- Output shaft of a small air-driven wrist: a rack turns it 90°, and a gripper hangs on its lower end.
- Datum: middle of the wrist's housing, up positive, in mm.
- Two bearings, 12 × 21 × 5, from 9 to 14 and from −14 to −9.
- Rack: module 1, 20° pressure angle, pitch line 8.5 from the axis, stroke 13.35.
- The housing's bore between the bearings is 19.4 across; the shaft goes in from above.
- A washer and an M5 screw on top hold the upper inner ring.
- A 7 mm loose sleeve below the lower bearing, then a clamp with a 12 mm bore that takes 15 of shaft.
- Loads: 1.2 N m torque; 15 N m bending at the lower bearing, shocks included.
- 300 a year.

The pitch line gives 17 teeth of module 1, just enough to escape serious undercut at 20°. They are 19 mm over the tips, so shaft and teeth pass the 19.4 mm bore as one piece.

One piece is also the stiff answer. Bending rules here: 15 N m on 12 mm is 32M/πd³ = 88 MPa, repeated in every cycle. A pressed-on gear would need a thinner shaft or a key. 42CrMo4 has ample reserve and suits the teeth.

The shaft is turned first, then hobbed over a 10 mm face. Beside the teeth it is 14 mm, under their 14.5 mm root circle, so the hob runs out without touching it. These shoulders end at ±9 and locate both bearings.

The top ends at 13.8, 0.2 mm below the bearing's face, so the washer presses on the inner ring and not on the shaft. The lower end reaches −36 and fills the clamp's 15 mm.

The part in CadQuery (millimetres):

```python
"""Wrist pinion."""

import math
import cadquery as cq

SIDES = (-1, 1)
LEAD = 0.5  # lead-in chamfer of bores and shaft ends
POINT = math.tan(math.radians(20))  # a 140 degree drill's point, per mm of radius
PITCH = {5: 0.8}
WRIST_H = 28
MODULE, PINION_TEETH, PINION_W, BACKLASH = 1, 17, 10, 0.08
PINION_R = MODULE * PINION_TEETH / 2
WRIST_BEARING = (12, 21, 5)  # 6801
SHANK_D, SHANK_L, SLEEVE_H = 12, 15, 7


def polar(radius, degrees):
    return radius * math.cos(math.radians(degrees)), radius * math.sin(math.radians(degrees))


def turned(profile):
    """Revolves corners (diameter, z) about Z."""
    return cq.Workplane("XZ").polyline([(d / 2, z) for d, z in profile]).close().revolve(360, (0, 0, 0), (0, 1, 0))


def tapped(z, size, depth):
    """A blind thread down from z, drilled three pitches deeper, to the drill's point."""
    drill = size - PITCH[size]
    bottom = z - depth - 3 * PITCH[size]
    return turned([(0, z), (size, z), (size, z - depth), (drill, z - depth), (drill, bottom), (0, bottom - drill / 2 * POINT)])


PRESSURE = math.radians(20)


def pinion_outline():
    """Involute teeth, one of them on +x."""
    base, root, tip = PINION_R * math.cos(PRESSURE), PINION_R - 1.25 * MODULE, PINION_R + MODULE

    def half_angle(radius):
        roll = math.acos(min(base / radius, 1))
        return math.degrees((math.pi * MODULE / 2 - BACKLASH) / (2 * PINION_R) + math.tan(PRESSURE) - PRESSURE - math.tan(roll) + roll)

    step, middle = 360 / PINION_TEETH, PINION_R + 0.1
    outline = cq.Workplane("XY").moveTo(*polar(root, -half_angle(base)))
    for k in range(PINION_TEETH):
        a = k * step
        outline = (
            outline.lineTo(*polar(base, a - half_angle(base)))
            .threePointArc(polar(middle, a - half_angle(middle)), polar(tip, a - half_angle(tip)))
            .threePointArc(polar(tip, a), polar(tip, a + half_angle(tip)))
            .threePointArc(polar(middle, a + half_angle(middle)), polar(base, a + half_angle(base)))
            .lineTo(*polar(root, a + half_angle(base)))
            .threePointArc(polar(root, a + step / 2), polar(root, a + step - half_angle(base)))
        )
    return outline.close()


PINION_SHOULDER = (14, WRIST_H / 2 - WRIST_BEARING[2])
PINION_Z = (-WRIST_H / 2 - SLEEVE_H - SHANK_L, WRIST_H / 2 - 0.2)
PINION_ENDS = [
    [(SHANK_D - 1, end), (SHANK_D, end - s * LEAD), (SHANK_D, s * PINION_SHOULDER[1]), (PINION_SHOULDER[0], s * PINION_SHOULDER[1])]
    for s, end in zip(SIDES, PINION_Z)
]
PINION_THREAD = 10

pinion = (
    turned([(0, PINION_Z[0]), *PINION_ENDS[0], *PINION_ENDS[1][::-1], (0, PINION_Z[1])])
    .union(pinion_outline().extrude(PINION_W / 2, both=True))
    .cut(tapped(PINION_Z[1], 5, PINION_THREAD))
)

result = pinion
```
